This is the belly of a small six-legged robot, 300 a year, used indoors. From its centre, with y to the rear, six hip bearings (8 mm outside, 9.5 mm flange, 3.1 mm of ring below it) sit at x = ±53.975 and y = 0 and ±107.95 mm. Each takes 13 N sideways. Eight posts for 4-40 screws stand at (±11, ±128.5) and (±33.5, ±54).

On top lie a battery 44 mm wide, tied down at y = -19 and 27, and two fuse holders, each 34 × 15 mm, at x = 6, y = 71 and 86. Their 16 × 7 mm caps must be reachable from below. A 26.5 × 45.5 × 17.5 mm battery is changed through the front. Leads from the middle legs enter at (±28.5, -4). Two upright panels, 3.175 mm thick, need locating: the switch panel across the tail at y = 121 to 124.2, on two tabs 4 mm wide at x = ±11, and the power panel lengthwise at x = -22.2 to -19, on one tab 12 mm long at y = 75.

The plate is mostly holes in the right places, so I laser-cut it from 3.175 mm polycarbonate. That thickness holds the whole 3.1 mm of bearing ring. The six seats are reamed to 7.97 mm for a light press, and each sits in a lobe of 12.7 mm radius, with 8.7 mm of plate around the bearing.

The front V-shaped window lets the small battery through. It leaves just under 5 mm of plate at its widest point. The rear windows leave a bar 30 mm wide between them, exactly the width of two fuse holders, so ties can go round bar and holders together. Two 17 × 8 mm windows in that bar locate the caps with 0.5 mm of play all round.

The battery's tie slots start at x = ±22, flush with its flanks, so the ties pull straight down. The panels' tabs get slots with 0.2 mm of play.

The model, in CadQuery:

```python
"""Bottom plate."""

import math
import cadquery as cq

PLATE = 3.175
CHASSIS_L, SPINE_W = 266.7, 76.2
HIP_PITCH, LOBE_R, LOBE_FILLET = 107.95, 12.7, 6
TIP_HALF, TIP_FILLET, SHOULDER_X, SHOULDER_FILLET = 14, 5, 31, 12
END_POST, SIDE_POST = (11, 128.5), (33.5, 54)
POSTS = [(sx * x, sy * y) for x, y in (END_POST, SIDE_POST) for sy in (-1, 1) for sx in (1, -1)]
V_WINDOW_BASE, V_WINDOW_APEX, V_WINDOW_HALF, V_WINDOW_R, V_WINDOW_TIP_R = 84, 126, 44, 7, 5
BAY_WINDOW_W, BAY_WINDOW_FROM, BAY_WINDOW_TO, BAY_WINDOW_R = 56, 48, 77, 6
TIE_SLOT, TIE_SLOT_X = (4, 10), 24
LEAD_SLOT = (28.5, -4)
PANEL_Y, PANEL_W, PANEL_TAB, PANEL_PLAY = 121, 26, 4, 0.2  # the switch panel's inner face; the two tabs at its lower edge stand in slots of this plate
POWER_X = -19
POWER_Y = 75
POWER_TAB = 12
CLEAR_4_40 = 3.1
BEARING_D = 8
PLATE_SEAT = BEARING_D - 0.03
CELL_PITCH = 23
PACK_Y = 4
PACK_TIES = [PACK_Y - CELL_PITCH, PACK_Y + CELL_PITCH]
FUSE_W = 15
FUSE_CAP = (16, 7, 8)
FUSE_CAP_R = 1.5
FUSE_X = 6
FUSE_CAP_PLAY = 0.5
BAR_Y, BAR_W = 78.5, 2 * FUSE_W


def corners(body, *points):
    """The body's upright edges at these points and at their mirror images in both axes."""
    return body.edges("|Z").filter(
        lambda e: any(math.dist((abs(e.Center().x), abs(e.Center().y)), p) < 0.01 for p in points)
    )


def plate_outline():
    """Spine, six hip lobes and two tapered ends, with the slots of the switch panel and the power panel."""
    end = HIP_PITCH + LOBE_R
    tip = (
        cq.Workplane("XY")
        .polyline([(-SHOULDER_X, end), (SHOULDER_X, end), (TIP_HALF, CHASSIS_L / 2), (-TIP_HALF, CHASSIS_L / 2)])
        .close()
        .extrude(PLATE)
    )
    body = (
        cq.Workplane("XY")
        .rect(SPINE_W, 2 * HIP_PITCH)
        .extrude(PLATE)
        .pushPoints([(0, -HIP_PITCH), (0, 0), (0, HIP_PITCH)])
        .slot2D(HIP_PITCH + 2 * LOBE_R, 2 * LOBE_R)
        .extrude(PLATE)
        .union(tip)
        .union(tip.rotate((0, 0, 0), (0, 0, 1), 180))
    )
    body = corners(body, (SPINE_W / 2, LOBE_R), (SPINE_W / 2, HIP_PITCH - LOBE_R)).fillet(LOBE_FILLET)
    body = corners(body, (SHOULDER_X, end)).fillet(SHOULDER_FILLET)
    body = corners(body, (TIP_HALF, CHASSIS_L / 2)).fillet(TIP_FILLET)
    return (
        body.pushPoints(POSTS)
        .circle(CLEAR_4_40 / 2)
        .cutBlind(PLATE)
        .pushPoints([(side * (PANEL_W - PANEL_TAB) / 2, PANEL_Y + PLATE / 2) for side in (-1, 1)])
        .rect(PANEL_TAB + PANEL_PLAY, PLATE + PANEL_PLAY)
        .cutBlind(PLATE)
        .pushPoints([(POWER_X - PLATE / 2, POWER_Y)])
        .rect(PLATE + PANEL_PLAY, POWER_TAB + PANEL_PLAY)
        .cutBlind(PLATE)
    )


def belly_windows(bar_from, bar_to, corner_r):
    """The bay window and the V window at one end of the belly, with a bar between them."""
    half = V_WINDOW_HALF * (V_WINDOW_APEX - bar_to) / (V_WINDOW_APEX - V_WINDOW_BASE)
    v_window = (
        cq.Workplane("XY")
        .polyline([(-half, bar_to), (half, bar_to), (0, V_WINDOW_APEX)])
        .close()
        .extrude(PLATE)
    )
    v_window = corners(v_window, (half, bar_to)).fillet(corner_r)
    v_window = corners(v_window, (0, V_WINDOW_APEX)).fillet(V_WINDOW_TIP_R)
    bay_window = (
        cq.Workplane("XY")
        .center(0, (BAY_WINDOW_FROM + bar_from) / 2)
        .rect(BAY_WINDOW_W, bar_from - BAY_WINDOW_FROM)
        .extrude(PLATE)
        .edges("|Z")
        .fillet(BAY_WINDOW_R)
    )
    return v_window.union(bay_window)


# for the fuse holders' caps
fuse_caps = (
    cq.Workplane("XY")
    .pushPoints([(FUSE_X, BAR_Y - FUSE_W / 2), (FUSE_X, BAR_Y + FUSE_W / 2)])
    .rect(FUSE_CAP[0] + 2 * FUSE_CAP_PLAY, FUSE_CAP[1] + 2 * FUSE_CAP_PLAY)
    .extrude(PLATE)
    .edges("|Z")
    .fillet(FUSE_CAP_R + FUSE_CAP_PLAY)
)

plate = (
    plate_outline()
    .rarray(HIP_PITCH, HIP_PITCH, 2, 3)
    .circle(PLATE_SEAT / 2)
    .cutBlind(PLATE)
    .cut(belly_windows(BAY_WINDOW_TO, V_WINDOW_BASE, V_WINDOW_R).rotate((0, 0, 0), (0, 0, 1), 180))
    .cut(belly_windows(BAR_Y - BAR_W / 2, BAR_Y + BAR_W / 2, V_WINDOW_TIP_R))
    .cut(fuse_caps)
    .pushPoints([(x, y) for x in (TIE_SLOT_X, -TIE_SLOT_X) for y in PACK_TIES])
    .slot2D(TIE_SLOT[1], TIE_SLOT[0], 90)
    .cutBlind(PLATE)
    .pushPoints([(side * LEAD_SLOT[0], LEAD_SLOT[1]) for side in (1, -1)])  # for the middle legs' lift leads
    .slot2D(TIE_SLOT[1], TIE_SLOT[0])
    .cutBlind(PLATE)
)

result = plate
```
